- Covers a lock nut and setting screw, and comes off by hand when someone changes the setting.
- Datum: the shoulder where its rim sits, 17.5 mm across. Heights run outward.
- Neck inside the cap: 16.3 mm across, up to 2.8 mm. It has a groove of 15.5 mm from 0 to 1.3 mm.
- Nut: 15 mm across corners, from 2.8 to 6.8 mm.
- Screw: 8 mm across, its end anywhere from 7.5 to 10.0 mm.
- A 19 mm hexagon lies 0.5 mm below the shoulder. A spanner must still reach it.
- Pull-off force about 15 N, many times over.
- Splashed and washed, 5 to 60 °C.
- 3,000 a year.

A full snap ring would be stiff to pull off, so the cap grips at three places only. Three lugs, each 40° long, reach in to 15.7 mm and hook 0.3 mm behind the neck. The 1 mm wall bends between them. Their ramps are 30° both ways, so the cap goes on and comes off alike. The pull-off force is to be tested.

LDPE is soft enough to bend each time without cracking. It also lets the moulded lugs strip off a plain core, so the small mould needs no slides.

The outside is 18.8 mm at the rim, just inside the spanner's hexagon, and tapers to 17.2 mm. That is ample draft and still clears the nut's corners. The domed top makes it 11.5 mm high, over the screw at its furthest out.

CAD program (CadQuery, mm):

```python
"""Cap."""

import math
import cadquery as cq

PLAY = 0.05
LEAD_ANGLE = 30
NECK_D = 16.3
SNAP_W = 1.3
CAP_D, CAP_TOP_D, CAP_SIDE_L, CAP_L, CAP_EDGE_R = 18.8, 17.2, 10, 11.5, 1.5
CAP_WALL, CAP_LUG_D, CAP_LUGS, CAP_LUG_ARC = 1, 15.7, 3, 40  # the wall bends between the lugs, so that the cap pulls off with about 15 N, still to be tested


def taper_length(large_d, small_d, angle):
    return (large_d - small_d) / 2 / math.tan(math.radians(angle))


def half_section(outline):
    """The half section of a round piece, from corners (diameter, z)."""
    return cq.Workplane("XZ").polyline([(d / 2, z) for d, z in outline]).close()


def cap_dome(wall):
    """The cap's dome, that far under its skin."""
    shoulder, crown = (CAP_TOP_D / 2 - wall, CAP_SIDE_L - wall), (0, CAP_L - wall)
    rise = crown[1] - shoulder[1]
    dome_r = (shoulder[0] ** 2 + rise ** 2) / (2 * rise)
    half_angle = math.atan2(rise, shoulder[0])
    middle = (dome_r * math.sin(half_angle), crown[1] - dome_r * (1 - math.cos(half_angle)))
    return (
        cq.Workplane("XZ")
        .polyline([crown, (0, 0), (CAP_D / 2 - wall, 0), shoulder])
        .threePointArc(middle, crown)
        .close()
        .revolve(360, (0, 0), (0, 1))
        .edges(cq.selectors.NearestToPointSelector((0, 0, shoulder[1])))
        .fillet(CAP_EDGE_R - wall)
    )


def cap_lug():
    """A lug that snaps behind the neck inside the cap: it leads in and lets go at the same slope."""
    wall_d, ramp = CAP_D - 1.5 * CAP_WALL, taper_length(NECK_D, CAP_LUG_D, LEAD_ANGLE)
    crest = SNAP_W - PLAY - ramp
    section = half_section([(wall_d, 0), (NECK_D, 0), (CAP_LUG_D, ramp), (CAP_LUG_D, crest), (wall_d, crest + taper_length(wall_d, CAP_LUG_D, LEAD_ANGLE))])
    return section.revolve(CAP_LUG_ARC, (0, 0), (0, 1))


skin, room, lug = cap_dome(0), cap_dome(CAP_WALL), cap_lug()
cap = skin.cut(room)
for k in range(CAP_LUGS):
    cap = cap.union(lug.rotate((0, 0, 0), (0, 0, 1), 360 * k / CAP_LUGS - CAP_LUG_ARC / 2))

result = cap
```
